Nine cables rise through the middle of a steering bearing and twist by ±120° as the wheel below steers. A plastic ring protects them at the top; the part wanted here holds that ring in the centre.

- It sits on the inner ring's top face, which is flat from 126 to 187 mm diameter. Four M5 threads lie on a 150 mm circle at 45°, 135°, 225° and 315°.
- Eight M10 screws on the same circle, at 22.5° and every 45° from there, must stay within reach of a key.
- An upright grease nipple stands at 90° on that circle and needs a straight gun.
- The plastic ring snaps in from above. Its neck is 75.9 mm across, its barb 76.7 mm, and it grips up to 3.6 mm.
- Load: cable drag and a careless hand.
- Damp, dusty air; 600 a year.

Only four points need joining to the centre, so the plate is a small disc with four arms and leaves the rest of the ring open. The disc has a radius of 52 mm. Each arm tapers to a 7 mm radius round its screw, with a 5.5 mm hole. The M10 screws and the nipple lie between the arms, so bearing screws can be checked and grease pumped in with the guard in place.

The centre hole is 76 mm: 0.1 mm over the plastic ring's neck and 0.7 mm under its barb, which snaps through and holds. The sheet is 3.42 mm thick and fits the 3.6 mm grip.

A flat outline like this is laser-cut in one go. I take 304 stainless, since cut edges then need no coating against damp, and tumbling takes the burr off beside the cables. Four spare 4.5 mm holes lie on a 94 mm circle.

CAD program (FreeCAD, mm):

```python
"""Guard plate."""

import math
import FreeCAD as App
import Part
from FreeCAD import Vector

CLEAR = {2.5: 2.9, 3: 3.4, 4: 4.5, 5: 5.5, 6: 6.6, 8: 9, 10: 11}


def polar(radius, angle, centre=Vector(0, 0, 0)):
    return centre + Vector(radius * math.cos(math.radians(angle)), radius * math.sin(math.radians(angle)), 0)


def circle_of(diameter, count, first=0):
    return [polar(diameter / 2, first + k * 360 / count) for k in range(count)]


INNER_PCD = 150
GUARD_SCREWS = circle_of(INNER_PCD, 4, 45)
GUARD_T, GUARD_R, GUARD_TIP_R, GUARD_ARM_ANGLE, GUARD_HOLE = 3.42, 52, 7, 19.5, 76
GUARD_SPARE_HOLES, GUARD_SPARE_D = circle_of(94, 4, 45), 4.5


def guard_plate_outline():
    root = polar(GUARD_R, GUARD_ARM_ANGLE) - Vector(INNER_PCD / 2, 0, 0)
    touch = math.degrees(math.atan2(root.y, root.x) - math.acos(GUARD_TIP_R / root.Length))
    edges = []
    for angle in range(45, 360, 90):
        tip = polar(INNER_PCD / 2, angle)
        root_1 = polar(GUARD_R, angle - GUARD_ARM_ANGLE)
        touch_1 = polar(GUARD_TIP_R, angle - touch, tip)
        touch_2 = polar(GUARD_TIP_R, angle + touch, tip)
        root_2 = polar(GUARD_R, angle + GUARD_ARM_ANGLE)
        next_root = polar(GUARD_R, angle + 90 - GUARD_ARM_ANGLE)
        edges += [
            Part.LineSegment(root_1, touch_1).toShape(),
            Part.Arc(touch_1, polar(GUARD_TIP_R, angle, tip), touch_2).toShape(),
            Part.LineSegment(touch_2, root_2).toShape(),
            Part.Arc(root_2, polar(GUARD_R, angle + 45), next_root).toShape(),
        ]
    return Part.Face(Part.Wire(edges))


plate = guard_plate_outline().extrude(Vector(0, 0, GUARD_T))

holes = [Part.makeCylinder(GUARD_HOLE / 2, GUARD_T + 2, Vector(0, 0, -1))]
for p in GUARD_SCREWS:
    holes.append(Part.makeCylinder(CLEAR[5] / 2, GUARD_T + 2, p - Vector(0, 0, 1)))
for p in GUARD_SPARE_HOLES:
    holes.append(Part.makeCylinder(GUARD_SPARE_D / 2, GUARD_T + 2, p - Vector(0, 0, 1)))

result = plate.cut(holes)
Part.show(result)
```
